Four vacuum lines of a drying oven meet in this part. Through its seat comes the chamber's line, whose axis is the datum; seen from the side away from the seat, the pump's line leaves downward, the vent's upward and the gauge's to the right. The first three have G1/4 stud connectors with 19 mm hexagons, 12 mm long, for ports 14 deep to ISO 1179; the gauge's is G1/8 with a 14 mm hexagon, for a port 10 deep. The seat is flat steel, 52 wide and 64 high, with a 26 mm hole on the datum for the chamber's connector and two M4 studs at (-18, -22) and (18, 22), which stand 36 mm out of it. Chamber to pump needs a clear bore of 8 mm, and condensed water and alcohol must drain toward the pump. Inside is less than 1 mbar. 600 a year are made.

Four ports that must seal under vacuum call for solid metal with square faces. At this volume a block milled from 316L flat bar beats a casting, which could be porous and would need the same machining. The alloy stands the condensate.

The block is 49 × 60 × 29. A 9 mm gallery runs straight from top to bottom, so liquid falls straight to the pump's port. Its axis lies 17 mm above the seat: the rear port's 14 mm of thread ends 3 mm short of that axis, so the port opens into the gallery. The 12 mm left beyond the axis hold a 19 mm hexagon, 22 over its corners. The gauge needs no flow, so a 4 mm drilling serves it.

Two 4.5 mm holes take the studs on a diagonal, clear of all ports. With 29 mm of block and a 3.2 mm nut, the 36 mm studs are long enough. Each seal face is milled in the set-up that taps its port, which keeps them square.

CAD program (FreeCAD, mm):

```python
"""Manifold."""

import math
import FreeCAD as App
import Part
from FreeCAD import Vector

X, Y, Z = Vector(1, 0, 0), Vector(0, 1, 0), Vector(0, 0, 1)
NX = Vector(-1, 0, 0)
NY = Vector(0, -1, 0)
CLEAR = {3: 3.4, 4: 4.5, 5: 5.5, 6: 6.6, 8: 9}
G14, G14_PITCH = 13.16, 1.337  # ISO 228 G1/4
G18, G18_PITCH = 9.73, 0.907  # ISO 228 G1/8
G14_STUD, G18_STUD = 12, 8  # ISO 1179-2 stud ends
G14_DEPTH, G18_DEPTH = G14_STUD + 2, G18_STUD + 2  # ISO 1179-1 ports
G14_PORT, G18_PORT = (G14, G14_PITCH, 11.8), (G18, G18_PITCH, 8.8)
LEAD_IN, TAP_ROOM = 0.5, 2  # chamfer at a mouth or an end; pitches of drilled hole under a blind thread
DRILL_SLOPE = math.tan(math.radians(20))  # a point of 140 degrees
TUBE_D = 10
TUBE_WALL = 1
BORE = TUBE_D - 2 * TUBE_WALL
MANIFOLD, MANIFOLD_AXIS, MANIFOLD_STUDS = (49, 60, 29), 17, [(-18, -22), (18, 22)]
GALLERY, GAUGE_WAY = BORE + 1, 4  # drillings in the manifold


def tapped_hole(size, depth, mouth, way):
    """A blind tapped hole with its countersink, tap room and drill point; it runs from the point mouth along way."""
    d, pitch, drill = size
    floor = depth + TAP_ROOM * pitch
    countersink = Part.makeCone(d / 2 + LEAD_IN, d / 2, LEAD_IN, mouth, way)
    thread = Part.makeCylinder(d / 2, depth - LEAD_IN, mouth + way * LEAD_IN, way)
    tap_room = Part.makeCylinder(drill / 2, floor - depth, mouth + way * depth, way)
    point = Part.makeCone(drill / 2, 0, DRILL_SLOPE * drill / 2, mouth + way * floor, way)
    return countersink.multiFuse([thread, tap_room, point])


w, h, t = MANIFOLD
manifold = Part.makeBox(w, h, t, Vector(-w / 2, -h / 2, 0))

cuts = [
    Part.makeCylinder(GALLERY / 2, h, Vector(0, -h / 2, MANIFOLD_AXIS), Y),
    Part.makeCylinder(BORE / 2, MANIFOLD_AXIS, Vector(0, 0, 0), Z),
    Part.makeCylinder(GAUGE_WAY / 2, w / 2, Vector(0, 0, MANIFOLD_AXIS), X),
]
for mouth, way in (
    (Vector(0, 0, 0), Z),
    (Vector(0, h / 2, MANIFOLD_AXIS), NY),
    (Vector(0, -h / 2, MANIFOLD_AXIS), Y),
):
    cuts.append(tapped_hole(G14_PORT, G14_DEPTH, mouth, way))
cuts.append(tapped_hole(G18_PORT, G18_DEPTH, Vector(w / 2, 0, MANIFOLD_AXIS), NX))
for x, y in MANIFOLD_STUDS:
    cuts.append(Part.makeCylinder(CLEAR[4] / 2, t, Vector(x, y, 0), Z))

for tool in cuts:
    manifold = manifold.cut(tool)

result = manifold.removeSplitter()
Part.show(result)
```
